This pin anchors the tail of the linear actuator that lifts an underwater arm. It sits in 14 mm bores in two cheeks, each 12 mm thick and 66 mm apart, and the tail swings on it in two 14 mm lined bushes that bear from 21 to 33 mm either side of the middle. The actuator pushes or pulls with 15 kN, 18 kN at peak. At mid-thickness, 39 mm from the middle, each cheek has an M5 hole that runs from its edge into the bore, for a screw with a 3.5 mm dog point. The pin must not creep sideways or stand out of the cheeks. It lives in sea water; 12 are made a year.

Bending decides the material. Each cheek takes 7.5 kN, and the bush's centre lies 12.2 mm inboard of the cheek's, so the moment is 92 N m. On a 14 mm section that is 340 MPa, and 410 at peak. Annealed 316 yields at about 205 MPa, so the pin is cut from strain-hardened 316 bar, which yields at 515 and is never heated.

It is 90 mm long, flush with both cheeks. The ends and grooves are turned, and the outside is ground centreless to 13.96 mm for the bushes.

Two grooves, 39 mm either side of the middle, take the dog points. They are 1 mm deep and 3.7 mm wide, 0.1 mm clear on each flank, so the screws keep the pin from moving along without carrying its thrust. They lie in the cheeks, where bending has nearly died away. A groove needs no turning to line up, as a cross hole would.

The part in build123d (millimetres):

```python
"""Yoke pin."""

import math
from types import SimpleNamespace as Sizes
from build123d import *

RUN = 0.04  # running clearance, taken off the shaft
EDGE = 0.5  # lead-in chamfers
PIN_KEEPER = Sizes(d=5, length=8, dog=3.5, dog_l=2.5)
PIN_GROOVE, KEEPER_PLAY = 1, 0.1  # a dog stands in a groove this deep, clear of its floor and flanks, so that the pin's load never bears on it
BLOCK_Y = 66
YOKE_T = 12
YOKE_PIN_D = 14


def half_section(start, outside, inside=(), edge=EDGE, sharp=None):
    """Half a turned piece, about z. Both lists run up from start: (diameter, to z), or (diameter, diameter, to z) for a cone.
    Outer corners are chamfered, except beside a groove and at z = sharp, the floor of a deep bore or the end of a tapped thread."""
    def run(steps, sign):
        points, z = [], start
        for k, step in enumerate(steps):
            points += [[step[0] / 2, z, edge], [step[-2] / 2, step[-1], edge]]
            z = step[-1]
        for k in range(1, len(steps) - 1):
            if all(sign * (steps[j][0] - steps[k][0]) > 0 for j in (k - 1, k + 1)):
                points[2 * k - 1][2] = points[2 * k + 2][2] = 0
        return points
    loop = run(outside, 1) + run(inside or [(0, outside[-1][-1])], -1)[::-1]
    loop = [p for p, q in zip(loop, loop[1:] + loop[:1]) if math.dist(p[:2], q[:2]) > 1e-6]
    corners = []
    for before, (r, z, size), after in zip(loop[-1:] + loop, loop, loop[1:] + loop[:1]):
        a, b = Vector(before[0] - r, before[1] - z), Vector(after[0] - r, after[1] - z)
        size = min(size, math.floor(4 * min(a.length, b.length)) / 10)
        if r and size and z != sharp and abs(a.dot(b)) < 1e-6 and a.cross(b).Z < 0:
            corners += [(r + v.X * size, z + v.Y * size) for v in (a.normalized(), b.normalized())]
        else:
            corners.append((r, z))
    return Face(Wire.make_polygon([(r, 0, z) for r, z in corners]))


diameter = YOKE_PIN_D
length = BLOCK_Y + 2 * YOKE_T
at = (BLOCK_Y + YOKE_T) / 2
keeper = PIN_KEEPER

body, root, half = diameter - RUN, diameter - 2 * PIN_GROOVE, keeper.dog / 2 + KEEPER_PLAY
with BuildPart() as pin:
    revolve(half_section(-length / 2, [(body, -at - half), (root, half - at), (body, at - half), (root, at + half), (body, length / 2)]), Axis.Z)

result = pin.part
```
